This is the ground plate on which a 12.7 kg robot mower parks to charge, outdoors all year; 10,000 are needed annually. Take the ground under the parked mower's rear axle as datum, x toward the tail: the rear tyres run 174 to 215 mm from the centreline, and 30 mm wide casters swivel at (-404, ±115), sweeping 70 mm round that axis as the mower backs out. The mower's body is 450 mm wide, with its skirt 41 mm above the surface it stands on. At the nose end the plate carries two charging arms pivoting at (-570.2, ±36.9), 100 mm up, each with a torsion spring 16.8 mm across that sits round its post and needs a peg for its fixed leg; a circuit board at 112 mm, screwed at (-613, ±40) and (-571, ±9); and a cover screwed from below at (-590, ±100) and (-562, ±100), with its seats at 128 mm. It takes two boundary-wire terminals with 4 mm shanks, is held by ground screws, and must stay within 800 x 650 mm.

One moulding can guide the mower, carry the electronics and lie flat on the lawn, so I use PP-GF30 with a 3.5 mm wall, open below. The parking floor is only 5 mm above the ground. Ribs under the caster and tyre tracks reach down to the ground, so the wheels do not bend the floor.

Grooves at 7 mm pitch give the tyres grip. Ledges 34 mm high stay below the skirt. They begin 140 mm from the centreline at the nose and stand back to 190 mm behind it, because a swinging caster reaches 115 + 70 = 185 mm. Two blocks on the left, 116 mm high, stand about 19 mm outside the body at its skirt.

At the nose a hollow beam 85 mm high raises the arms and board above wet grass. The posts for arms and board are moulded in, with cored holes for thread-forming screws. Six holes take the ground screws.

CAD program (CadQuery, mm):

```python
"""Station base."""

import math
import cadquery as cq

WALL = 3
DRAFT = 1
SIDES = (-1, 1)
DECK = 5  # the station's floor, on which the mower stands
CONTACT_AT, CONTACT_YAW, CONTACT_LEAN = (-485.7, 112.3, 96), 12, 4.5  # the middle of the right contact's seat on the mower's nose; its height counts from DECK, not from the ground
BEZEL_T = 2.2
CONTACT_T = 1
BEZEL_POCKET = 0.6
BOSS, PILOT, CLEAR = 8, 3.3, 4.6  # for ST4.2 screws
CASTER_AT = (-404, 115)
STATION_WALL = 3.5
STATION = [(80, 286), (-330, 286), (-480, 277), (-570, 264)]
BEAM, BEAM_Z, BEAM_R = [(-543, 271), (-630, 257)], 85, 40
LEDGE_Y, LEDGE_Z, LEDGE_R, RAMP = 140, 34, 3, (-170, -85)
SWIVEL_ROOM = (-476, 190)  # behind this x the ledges stand back to this y, so that the casters can swing round
GUIDES, GUIDE_Y, GUIDE_Z = [(-398, -286), (-204, -99)], 246, 116
ANCHORS = [(-501, 231, LEDGE_Z, 38), (30, 264, 12, 26)]  # x, y, height, diameter of the recess
ANCHOR_EYES, SPRUE_AT = (-620, 266), (-300, 0)
PAD_LANE, GROOVE_PITCH = (165, 244), 7
TOWER_SCREWS, TOWER_POST_Z = [(-590, 100), (-562, 100)], 128
TERMINAL_X, TERMINALS, LOOP_HOLE = -625.95, [(-7, 54), (7, 54)], (-612, 8)
STATION_AT = (-592, 0, 112)
STATION_HOLES = [(-21, 40), (21, 9)]
ARM_R, ARM_W, ARM_T, ARM_Z = 100, 10, 2.5, 100
ARM_SWEEP = (-78, -2)  # from the pivot to the tip, about the arm's centre of curvature
ARM_POST = 8
ARM_BOSS = 12
ARM_SPRING = dict(wire=1.6, radius=7.6, pitch=2.55, wound=1500, leg=17.5, bend=3.2, tip=2.9, preload=45)


def both(*spots):
    """Each (x, y) on the left and on the right."""
    return [(x, side * y) for x, y in spots for side in SIDES]


def polar(radius, angle):
    return radius * math.cos(math.radians(angle)), radius * math.sin(math.radians(angle))


def bodies(shapes):
    """Several shapes on one workplane."""
    return cq.Workplane("XY").newObject(list(shapes))


def outline(points, radius=0, inset=0):
    """A polygon with rounded corners, moved in by inset."""
    wire = cq.Wire.makePolygon([(x, y, 0) for x, y in points], close=True)
    if radius:
        wire = wire.fillet2D(radius, wire.Vertices())
    if inset:
        wire = wire.offset2D(-inset, "intersection")[0]
    return wire


def symmetric(half):
    return [*half, *((x, -y) for x, y in reversed(half))]


def oblong(x0, x1, y0, y1, radius=0, inset=0):
    (x0, x1), (y0, y1) = sorted((x0, x1)), sorted((y0, y1))
    x0, x1, y0, y1 = x0 + inset, x1 - inset, y0 + inset, y1 - inset
    return outline([(x0, y0), (x1, y0), (x1, y1), (x0, y1)], radius and max(radius - inset, 0.5))


def centred(x, y, length, width, radius=0):
    return oblong(x - length / 2, x + length / 2, y - width / 2, y + width / 2, radius)


def drafted(wire, z0, z1, draft=DRAFT):
    """The outline at z0, extruded to z1; it narrows on the way."""
    start = wire.moved(cq.Location((0, 0, z0)))
    if not draft:
        return cq.Solid.extrudeLinear(start, [], cq.Vector(0, 0, z1 - z0))
    end = wire.offset2D(-abs(z1 - z0) * math.tan(math.radians(draft)), "intersection")[0]
    return cq.Solid.makeLoft([start, end.moved(cq.Location((0, 0, z1)))])


def pad(wires, z0, z1, draft=DRAFT):
    return bodies(drafted(wire, z0, z1, draft) for wire in wires)


def cone(x, y, z0, z1, d, draft=0.5):
    """Diameter d at z0, narrowing toward z1."""
    start, way, high = cq.Vector(x, y, z0), cq.Vector(0, 0, 1 if z1 > z0 else -1), abs(z1 - z0)
    if not draft:
        return cq.Solid.makeCylinder(d / 2, high, start, way)
    return cq.Solid.makeCone(d / 2, d / 2 - high * math.tan(math.radians(draft)), high, start, way)


def pegs(spots, z0, z1, d, draft=0.5):
    return bodies(cone(x, y, z0, z1, d, draft) for x, y in spots)


def holes(spots, z0, z1, d, draft=0):
    return pegs(spots, z0, z1, d, draft)


def pilots(spots, mouth, floor, d=PILOT):
    """Cored holes for thread-forming screws."""
    return holes(spots, mouth, floor, d + 0.1, 0.55)


def contact_plane(side):
    """The seat of a charging contact; z points out of the nose."""
    (x, y, z), (ahead, up) = CONTACT_AT, polar(1, CONTACT_LEAN)
    forward, outward = polar(ahead, CONTACT_YAW)
    return cq.Plane(origin=(x, side * y, z), xDir=(side * outward, forward, 0), normal=(-forward, side * outward, up))


def board_holes(at, spots):
    return [(at[0] + x, at[1] + y) for x, y in spots]


def rounded_top(solid, radius, edges=None):
    """Rounds the edges of a solid's top, or only the selected ones."""
    return cq.Workplane(obj=solid).faces(">Z").edges(edges).fillet(radius)


def side_band(profile, y, side, inset):
    """A profile in x and z, from y out past the station's side."""
    return cq.Solid.makeLoft(
        [
            cq.Wire.makePolygon([(x, side * (edge + 0.3 * z * (edge < 300)), z) for x, z in profile], close=True)
            for edge in (y + inset, 300)
        ],
        True,
    )


def station_form(inset=0):
    """The station's base as a solid; with an inset, the room under it."""
    low = -1
    ledge = [(-580, low), (-580, LEDGE_Z - inset), (RAMP[0] - inset / 6, LEDGE_Z - inset), (RAMP[1] - inset / 6, DECK - inset), (RAMP[1], low)]
    head = [*ledge[:2], (SWIVEL_ROOM[0] - inset - 1, LEDGE_Z - inset), (SWIVEL_ROOM[0] - inset, low)]
    swell = [(-40, low), (-40, DECK - inset - 0.5), (6, ANCHORS[1][2] - inset), (52, ANCHORS[1][2] - inset), (85, DECK - inset - 0.5), (85, low)]
    form = pad([oblong(-600, 100, -300, 300)], low, DECK - inset, 0)
    for side in SIDES:
        bands = [(head, LEDGE_Y), (ledge, SWIVEL_ROOM[1]), (swell, PAD_LANE[1] + 2)]
        form = form.union(bodies(side_band(profile, y, side, inset) for profile, y in bands))
    for x0, x1 in GUIDES:
        guide = drafted(oblong(x0 - 2, x1 + 2, 6 - GUIDE_Y, -330, 0, inset), low, GUIDE_Z - inset, 5)
        form = form.union(rounded_top(guide, 9 - inset))
    plan = outline(symmetric(STATION), 25, inset)
    form = form.intersect(pad([plan], 0, 130, 1.5))
    if not inset:
        flanks = form.faces().filter(lambda face: 0.02 < face.normalAt().z < 0.03)
        edges = [edge for face in flanks.vals() for edge in face.Edges()]
        rims = [edge for edge in edges if edge.Center().z > 1 and sum(edge.isSame(other) for other in edges) == 1]
        form = form.newObject(rims).fillet(LEDGE_R)
    beam = drafted(outline(symmetric(BEAM), 0, inset), 0, BEAM_Z - inset, 1.5)
    form = form.union(rounded_top(beam, BEAM_R - inset, "<Y or >Y"))
    form = form.cut(pad([oblong(-680, -603, 54, 128, 22, -inset), oblong(-680, -625, -19, 19, 0, -inset)], BEAM_Z + 1, low, 1.5))
    for x, y, z, d in ANCHORS:
        form = form.cut(holes(both((x, y)), z + 2, STATION_WALL - inset, d + 2 * inset, 3))
    return form


def contact_point():
    """Where the right arm touches the mower's nose, and the way from there to the arm's centre of curvature."""
    plane = contact_plane(1)
    proud = BEZEL_T - BEZEL_POCKET + CONTACT_T
    rise = (ARM_Z - DECK - plane.origin.z - proud * plane.zDir.z) / plane.yDir.z
    return plane.toWorldCoords((0, rise, proud)), cq.Vector(plane.zDir.x, plane.zDir.y, 0).normalized()


def arm_pivot():
    point, way = contact_point()
    centre = point + way * (ARM_R + ARM_W / 2)
    x, y = polar(ARM_R, ARM_SWEEP[0])
    return round(centre.x + x, 2), round(centre.y + y, 2)


def spring_peg():
    """The peg that the right spring's fixed leg bears on."""
    (x, y), s = arm_pivot(), ARM_SPRING
    return x - s["leg"] + 4, y - s["radius"] - s["wire"] / 2 - 2


def eye(y, inset):
    return centred(ANCHOR_EYES[0], y * 0.96, 15 - 2 * inset, 36 - 2.6 * inset, 7.2 - inset)


w, top = STATION_WALL, BEAM_Z
pivots, towers, board = both(arm_pivot()), both(*TOWER_SCREWS), board_holes(STATION_AT, both(*STATION_HOLES))
fall = (LEDGE_Z - DECK) / (RAMP[1] - RAMP[0])
arrow = [(-598, -203), (-605, -203), (-586.5, -222), (-568, -203), (-575, -203), (-575, -168), (-598, -168)]

base = station_form()
base = base.union(bodies(drafted(eye(y, 0), 0, 48).cut(drafted(eye(y, 2.2), 48, 0, 0.5)) for _, y in both(ANCHOR_EYES)))
base = base.cut(station_form(w))

# Ribs under the floor
ribs = [(-546, 40), (-546, CASTER_AT[1]), (-84, 180), (-84, 210)]
base = base.union(pad([*(oblong(x, 76, y - 1.2, y + 1.2) for x, y in both(*ribs)), centred(*SPRUE_AT, 2.4, 2 * CASTER_AT[1])], DECK - w + 0.5, 0))

# Grooves of the wheel pads and of the ramps before them
for side in SIDES:
    lane = [side * y for y in PAD_LANE]
    base = base.cut(pad([oblong(x - 1.6, x + 1.6, *lane) for x in (GROOVE_PITCH * (k + 0.5) for k in range(-11, 11))], DECK, DECK - 1.2, 10))
    grooves = []
    for x in range(RAMP[0] + 5, RAMP[1] - 3, GROOVE_PITCH):
        z = LEDGE_Z - fall * (x - RAMP[0])
        grooves.append(drafted(oblong(x - 1.6, x + 1.6, side * (SWIVEL_ROOM[1] + 12), side * 236), z + 1.5, z - 1.4, 5))
    base = base.cut(bodies(grooves))

x, y, z, d = ANCHORS[1]
base = base.union(bodies(cone(*spot, z - 0.5, z + 1.5, d + 6, 10).cut(cone(*spot, z + 1.5, z - 0.5, d + 1, 10)) for spot in both((x, y))))  # rims of the rear recesses
notch = cq.Workplane("YZ", origin=(TERMINAL_X - 4, 0, 0)).polyline([(-4, 0), (4, 0), (2.5, 8), (-2.5, 8)]).close().extrude(12)
base = base.cut(notch)  # notch for the boundary wire
base = base.cut(holes(both(*(a[:2] for a in ANCHORS)), 0, w, 12))  # with the two eyes, six holes for ground screws
base = base.union(pad([outline(arrow)], top - 1, top + 0.8, 5))

# Posts for the tower's cover, the board and the arms
base = (
    base.union(pegs(towers, top, TOWER_POST_Z, 17, 1.5))
    .cut(holes(towers, top - w, TOWER_POST_Z - WALL, 12, 1.5))
    .cut(holes(towers, TOWER_POST_Z - WALL, TOWER_POST_Z, CLEAR))
    .union(pegs(board, top, STATION_AT[2], BOSS + 0.5))
    .cut(pilots(board, STATION_AT[2], top))
    .union(pegs(pivots, top, ARM_Z, ARM_BOSS))
    .union(pegs(pivots, ARM_Z, ARM_Z + ARM_T + 0.3, ARM_POST, 0))
    .cut(pilots(pivots, ARM_Z + ARM_T + 0.3, top))
    .union(pegs(both(spring_peg()), top, top + 6, 4, 0))
    .union(pegs([SPRUE_AT], DECK - w, 0, 7, 3))
    .cut(holes([LOOP_HOLE], top - w, top, 14))  # for the loop's plug
)
terminal_holes = cq.Workplane("YZ", origin=(-630, 0, 0)).pushPoints(TERMINALS).circle(2).extrude(15)
base = base.cut(terminal_holes)

result = base
```
